- Front cover of a pump head. It encloses two gears, carries the hand lever's journal and stops the lever at both ends.
- Datum: lever axis, y up, z forward.
- Meets the housing at z 53.5: 81.4 wide, 71.7 below the axis, radius 26.5 above it. Two sockets on the housing at (±23, -26), 8 across at the foot, 11 outside and 1.5 high, centre the cover.
- Gears: 44 across, on the axis and 40 below it, z 58.5 to 66.5. A 0.5 mm spring washer, 19 across, lies in front of the upper one.
- Lever: journal 14.25, underside at z 71.7, 57 long. It hangs down when shut and turns 200 degrees anticlockwise. Its own stop is a rib of radii 12.5 to 15.5, reaching 40 degrees to each side of the lever, from z 72 forward.
- Hand load: 100 N at the lever's tip.
- M3 screws arrive from behind at (±23, -26) and (±23, -60), ending at z 58.2. Two bosses, 6.4 across, end at (±29, -13.5), z 57.5, for 2.9 tapping screws.
- Wiped with alcohol; 1,200 a year.

The cover is a smooth shell that is wiped daily, so I mould it in PP-GF30 with a 2.5 mm wall. It narrows from the housing's outline to a nose at z 71.5, following the gears.

The lever turns in a hole of 14.4. A short boss behind it ends at z 67 and backs the spring washer.

The lever's rib covers 80 degrees and must travel 200, which leaves 80 for mine. It stands from 150 to 230 degrees at the same radii and reaches z 75.2. The hand load gives 100 x 57 / 14 = 407 N there. On about 2.9 x 3.2 mm of contact that is 44 MPa, roughly half the material's strength.

Four bosses hold heat-set M3 inserts, since the long screws pull harder than threads in PP should bear. The upper two bosses are 7.8 across at their free ends and sit in the housing's sockets, which keeps the lever's gear in mesh with the lower one. The two tapping screws sit in recesses in the shoulders, so their heads do not stand proud.

The model, in CadQuery:

```python
"""Head front."""

import math
import cadquery as cq

ORIGIN = [(0, 0)]
DRAFT = 1
RIB_DRAFT = 0.5
CLEAR = {2.5: 2.9, 3: 3.4, 4: 4.5, 5: 5.5, 6: 6.6}  # clearance holes
HEAD_DOWN = 72
HEAD_D = 78
HEAD_WALL = 2.5
Z_BODY = 20
Z_FRONT = 53.5
Z_NOSE = 71.5
BODY_W = 82
GUARD_R = 26.5
FRONT_ROWS = [  # housing and front cover share one skin: z, half width, down, radius at the foot, barrel, lean of its flanks, heights of waist and knee
    (Z_BODY, BODY_W / 2, HEAD_DOWN, 6, GUARD_R + 0.3, 25, 0, -11),
    (Z_FRONT, BODY_W / 2 - 0.3, HEAD_DOWN - 0.3, 5.7, GUARD_R, 25, 0, -11),
    (59.5, 37.8, 70.8, 10, 26, 18, -5, -17),
    (65.5, 32.3, 68.6, 15, 25.2, 9.5, -10, -23),
    (69.5, 27.5, 66.2, 17.5, 23.8, 5, -13, -27),
    (Z_NOSE, 24, 64.2, 18, 22.2, 3, -14, -29),
]
FRONT_BLEND = 18
FRONT_SCREW_AT, FRONT_SCREW_SEAT, FRONT_SCREW_BOSS = [(-29, -13.5), (29, -13.5)], 59.5, 6.4  # sunk in the cover's shoulders
TIE_AT = [(x, y) for y in (-26, -60) for x in (-23, 23)]
FRONT_BOSS = 8.4
OVER_CENTRE = 10
LEVER_SWING, LEVER_STOP_R, LEVER_RIB_HALF = 180 + 2 * OVER_CENTRE, (12.5, 15.5), 40
Z_GEAR = 58.5
GEAR_HUB = 8
LEVER_JOURNAL = 14


def both(half):
    """The whole outline from its right half, which runs upward."""
    return [*half, *((-x, y, *r) for x, y, *r in reversed(half))]


def polar(r, angle):
    return r * math.cos(math.radians(angle)), r * math.sin(math.radians(angle))


def slope(height, angle):
    return abs(height) * math.tan(math.radians(angle))


def corners(points):
    """For each corner of an anticlockwise outline: its place, the ways in and out, and its radius."""
    spots = [cq.Vector(x, y) for x, y, _ in points]
    return [(b, (b - a).normalized(), (c - b).normalized(), p[2]) for a, b, c, p in zip(spots[-1:] + spots, spots, spots[1:] + spots[:1], points)]


def outline(points, z=0):
    """A wire through the corners (x, y, radius)."""
    ends = []
    for spot, u, v, r in corners(points):
        half = math.acos(max(-1, min(1, u.dot(v)))) / 2
        ends.append((spot - u * (r * math.tan(half)), spot + (v - u).normalized() * (r / math.cos(half) - r), spot + v * (r * math.tan(half))))
    start, middle, end = ends[0]
    path = cq.Workplane("XY", origin=(0, 0, z)).moveTo(start.x, start.y).threePointArc(middle, end)
    for (_, _, last), (a, middle, b) in zip(ends, ends[1:]):
        if (a - last).Length > 1e-6:
            path = path.lineTo(a.x, a.y)
        path = path.threePointArc(middle, b)
    return path.close().val()


def rounds(d, z0, z1, at=ORIGIN, draft=DRAFT):
    """Feature: round bosses or holes, d across at z0, narrowing by the draft toward z1."""
    way = cq.Vector(0, 0, math.copysign(1, z1 - z0))
    cone = cq.Solid.makeCone(d / 2, d / 2 - slope(z1 - z0, draft), abs(z1 - z0), cq.Vector(0, 0, z0), way)
    return cq.Workplane("XY").pushPoints(at).eachpoint(lambda loc: cone.moved(loc))


def sector(r0, r1, a0, a1, z):
    middle = (a0 + a1) / 2
    return (
        cq.Workplane("XY", origin=(0, 0, z))
        .moveTo(*polar(r1, a0))
        .threePointArc(polar(r1, middle), polar(r1, a1))
        .lineTo(*polar(r0, a1))
        .threePointArc(polar(r0, middle), polar(r0, a0))
        .close()
        .val()
    )


def arc_rib(r0, r1, a0, a1, z0, z1):
    """Feature: a rib round the z axis, from its root at z0 to z1, with draft."""
    lean = slope(z1 - z0, DRAFT)
    turn = math.degrees(lean / r0)
    sections = [sector(r0, r1, a0, a1, z0), sector(r0 + lean, r1 - lean, a0 + turn, a1 - turn, z1)]
    return cq.Workplane(obj=cq.Solid.makeLoft(sections, True))


def head_outline(half, down, foot, barrel, lean, waist, knee):
    """A section of housing and front cover: the barrel round the lever axis runs out through a waist into the sides."""
    across, up = polar(1, lean)
    side = [(half, -down, foot), (half, knee, FRONT_BLEND), ((barrel - waist * up) / across, waist, FRONT_BLEND), (barrel * (1 - up) / across, barrel, barrel)]
    return both(side)


def front_skin(wall=0):
    """The solid front cover, or what lies so far inside it."""
    rows, sections = FRONT_ROWS[1:], []
    for k, (z, *row) in enumerate(rows):
        a, b = rows[max(k - 1, 0)], rows[min(k + 1, len(rows) - 1)]
        rates = [(v - u) / (b[0] - a[0]) for u, v in zip(a[1:], b[1:])]
        back = wall * k / (len(rows) - 1)
        half, down, foot, barrel, *flank = (v - back * rate for v, rate in zip(row, rates))
        thick = [wall * math.hypot(1, rate) for rate in rates]
        sections.append(outline(head_outline(half - thick[0], down - thick[1], foot - wall, barrel - thick[3], *flank), z - back))
    return cq.Workplane(obj=cq.Solid.makeLoft(sections))


room = (
    front_skin(HEAD_WALL)
    .cut(rounds(FRONT_BOSS, Z_NOSE, Z_FRONT, TIE_AT))
    .cut(rounds(FRONT_SCREW_BOSS + 3.6, Z_NOSE, FRONT_SCREW_SEAT - 2, FRONT_SCREW_AT))
)
screw_holes = (
    cq.Workplane("XY", origin=(0, 0, FRONT_SCREW_SEAT - 2))
    .pushPoints(FRONT_SCREW_AT)
    .circle(CLEAR[3] / 2)
    .extrude(2)
)
p = (
    front_skin()
    .cut(room)
    .cut(rounds(FRONT_SCREW_BOSS, Z_NOSE, FRONT_SCREW_SEAT, FRONT_SCREW_AT))
    .cut(screw_holes)
)
for spots, floor in ((TIE_AT[:2], 3.5), (TIE_AT[2:], 5)):  # heat-set inserts M3
    p = p.cut(rounds(4.06, Z_FRONT, Z_NOSE - floor, spots, RIB_DRAFT))
p = (
    p.union(rounds(LEVER_JOURNAL + 5.5, Z_NOSE - HEAD_WALL, Z_GEAR + GEAR_HUB + 0.5))
    .cut(rounds(LEVER_JOURNAL + 0.4, Z_NOSE, Z_GEAR + GEAR_HUB, draft=RIB_DRAFT))
    .union(arc_rib(*LEVER_STOP_R, LEVER_SWING + LEVER_RIB_HALF - 90, 270 - LEVER_RIB_HALF, Z_NOSE, HEAD_D - 2.8))  # stops the lever, shut and open
)

result = p
```
